This is the front wall of a small biped's torso, quantity one. It carries both front hip bearings and the servo that makes the stride. Datum: the middle, at the height of the hip axes.

Hip screws, M2, pass 15.5 either side and carry up to 2 N of weight each. The link of the servo that leans the hips also pulls on the left one, close behind the wall, with up to 5.4 N in walking, and 13 N when that servo stalls at the outward end of that hip's lean. The floor's top is 15.5 below, with a notch 5.3 wide and 1.6 deep, 6.6 right. Two servo shelves have tongues 3 x 1.6, 17 either side, undersides 10.5 below; the servo twists them with up to 52 N mm. A lead bracket with the same tongue sits in the middle, underside 0.6 below.

A driver must reach two screws behind the wall, with 3.8 mm heads: one 3.9 right and 5.2 below, which swings with its horn, and one on the left hip's crank, which stands 8.9 left and 8.8 below at the inward end of that hip's lean. A 6.5 x 2.2 mm plug passes at floor level, 6.7 left. Hip nuts and shelves join in front, the floor and bracket behind.

With joints on both faces, the wall is 1.6 mm FR4, copper-clad on both sides, routed and soldered. It measures 41 x 20.5 mm and rises from the floor to 5 mm above the hip axes. That leaves about 4 mm of board round each 2.1 mm hip hole for a soldered nut.

A 5 mm tenon, 1.5 mm long, drops into the floor's notch. The router cuts a small relief beside it so that the shoulders seat. The three mortises are 3.3 x 1.9 mm, with dog-bones in their corners. Each tongue is held against the lower flank, so the board's thickness does not shift the servo.

The swinging screw gets an 11 x 8 mm window. The other is reached at one place only, so a 4 mm hole is enough and still passes its 3.8 mm head. A 7 x 2.6 mm door, open at the bottom edge, lets the plug through.

CAD program (CadQuery, mm):

```python
"""Front plate, drawn flat about the middle at the height of the hip axes: X to the robot's left, Y up, Z forward from the rear face.
The sums for the linkage use the robot's own axes: X to its left, Y to its rear, Z up."""

import math
import cadquery as cq

LEFT, RIGHT = 1, -1
LEAN = 20.5  # the hip of the lifted leg, outward; the tie strip rolls the other a little less
BOARD = 1.6
HOLE = 2.1  # pivots
ROUTER_R, TENON_L, TENON_LEAD = 0.5, 1.5, 0.3
MORTISE_T, MORTISE_END, DOG_BONE = 1.9, 0.15, 0.3  # DOG_BONE: the router's centre from both walls of a corner
TENON, WIDE_TENON = 3, 5
FLOOR_Z = -15.5
FRONT_W, FRONT_H = 41, 20.5
WINDOW_X, WINDOW_Z, WINDOW_W, WINDOW_H = -3.5, -7, 11, 8  # for the driver, behind the stride servo
DOOR_X, DOOR_W, DOOR_H = 6.7, 7, 2.6  # for the sensor's lead and its plug
ACCESS_D = 4  # for the driver, behind the stride servo
FRONT_TENON_X = -6.6
SHELF_X = 17
SHELF_Z = -10.5
BRIDGE_Z = 1
HIP_X = 15.5
TIE_OUT = 4.7
TIE_Z = -19
LEAN_CRANK = 11
LEAN_SLANT = 18
LEAN_CRANK_PIN = (
    HIP_X - LEAN_CRANK * math.sin(math.radians(LEAN_SLANT)),
    -LEAN_CRANK * math.cos(math.radians(LEAN_SLANT)),
)  # X, Z


def mortise(width, thickness=MORTISE_T):
    """Along Y from the flank against which the plate is held for soldering. Whatever the board's thickness, the play lies on the other side, under the bead."""
    length = width + 2 * MORTISE_END
    return (
        cq.Workplane("XY")
        .center(0, thickness / 2)
        .rect(length, thickness)
        .extrude(BOARD)
        .rarray(length - 2 * DOG_BONE, thickness - 2 * DOG_BONE, 2, 2)
        .circle(ROUTER_R)
        .extrude(BOARD)
    )


def rounded_opening(x, y, width, height, radius):
    return (
        cq.Workplane("XY", origin=(x, y, 0))
        .rect(width, height)
        .extrude(BOARD)
        .edges("|Z")
        .fillet(radius)
    )


def swing(pivot_x, point, angle):
    """The point (X, Z), turned about the hip axis at pivot_x."""
    x, z = point[0] - pivot_x, point[1]
    c, s = math.cos(math.radians(angle)), math.sin(math.radians(angle))
    return pivot_x + x * c + z * s, z * c - x * s


def closing(pivot_x, pin, target, length):
    """The least angle about the hip axis that brings the pin to a link's length from the target."""
    arm_x, arm_z = pin[0] - pivot_x, pin[1]
    far_x, far_z = target[0] - pivot_x, target[1]
    a, b = arm_x * far_x + arm_z * far_z, arm_z * far_x - arm_x * far_z
    spread = math.acos((arm_x ** 2 + arm_z ** 2 + far_x ** 2 + far_z ** 2 - length ** 2) / 2 / math.hypot(a, b))
    return min(((math.degrees(math.atan2(b, a) + way * spread) + 180) % 360 - 180 for way in (1, -1)), key=abs)


def tie_pin(side):
    return side * (HIP_X + TIE_OUT), TIE_Z


def right_lean(lean):
    """The roll of the right hip, for this roll of the left."""
    return -closing(-HIP_X, tie_pin(RIGHT), swing(HIP_X, tie_pin(LEFT), -lean), 2 * (HIP_X + TIE_OUT))


LEAN_RANGE = (-right_lean(LEAN), LEAN)  # of the left hip

crank_pin = swing(HIP_X, LEAN_CRANK_PIN, -LEAN_RANGE[0])

tenon_left = FRONT_TENON_X - WIDE_TENON / 2
tenon_right = FRONT_TENON_X + WIDE_TENON / 2
tenon_tip = FLOOR_Z - TENON_L

# The router runs into the shoulders beside the tenon, so that they seat; solder fills the nicks.
plate = (
    cq.Workplane("XY")
    .moveTo(-FRONT_W / 2, FLOOR_Z)
    .lineTo(tenon_left - 2 * ROUTER_R, FLOOR_Z)
    .threePointArc((tenon_left - ROUTER_R, FLOOR_Z + ROUTER_R), (tenon_left, FLOOR_Z))
    .lineTo(tenon_left, tenon_tip + TENON_LEAD)
    .lineTo(tenon_left + TENON_LEAD, tenon_tip)
    .lineTo(tenon_right - TENON_LEAD, tenon_tip)
    .lineTo(tenon_right, tenon_tip + TENON_LEAD)
    .lineTo(tenon_right, FLOOR_Z)
    .threePointArc((tenon_right + ROUTER_R, FLOOR_Z + ROUTER_R), (tenon_right + 2 * ROUTER_R, FLOOR_Z))
    .lineTo(FRONT_W / 2, FLOOR_Z)
    .lineTo(FRONT_W / 2, FLOOR_Z + FRONT_H)
    .lineTo(-FRONT_W / 2, FLOOR_Z + FRONT_H)
    .close()
    .extrude(BOARD)
)

for x, y in ((-SHELF_X, SHELF_Z), (SHELF_X, SHELF_Z), (0, BRIDGE_Z - BOARD)):
    plate = plate.cut(mortise(TENON).translate((x, y, 0)))

pivots = cq.Workplane("XY").pushPoints([(-HIP_X, 0), (HIP_X, 0)]).circle(HOLE / 2).extrude(BOARD)
# the crank's screw stands behind it at the end of the lean
access = (
    cq.Workplane("XY")
    .pushPoints([(round(crank_pin[0], 1), round(crank_pin[1], 1))])
    .circle(ACCESS_D / 2)
    .extrude(BOARD)
)

result = (
    plate.cut(pivots)
    .cut(rounded_opening(WINDOW_X, WINDOW_Z, WINDOW_W, WINDOW_H, 2))
    .cut(access)
    .cut(rounded_opening(DOOR_X, FLOOR_Z, DOOR_W, 2 * DOOR_H, ROUTER_R))
)
```
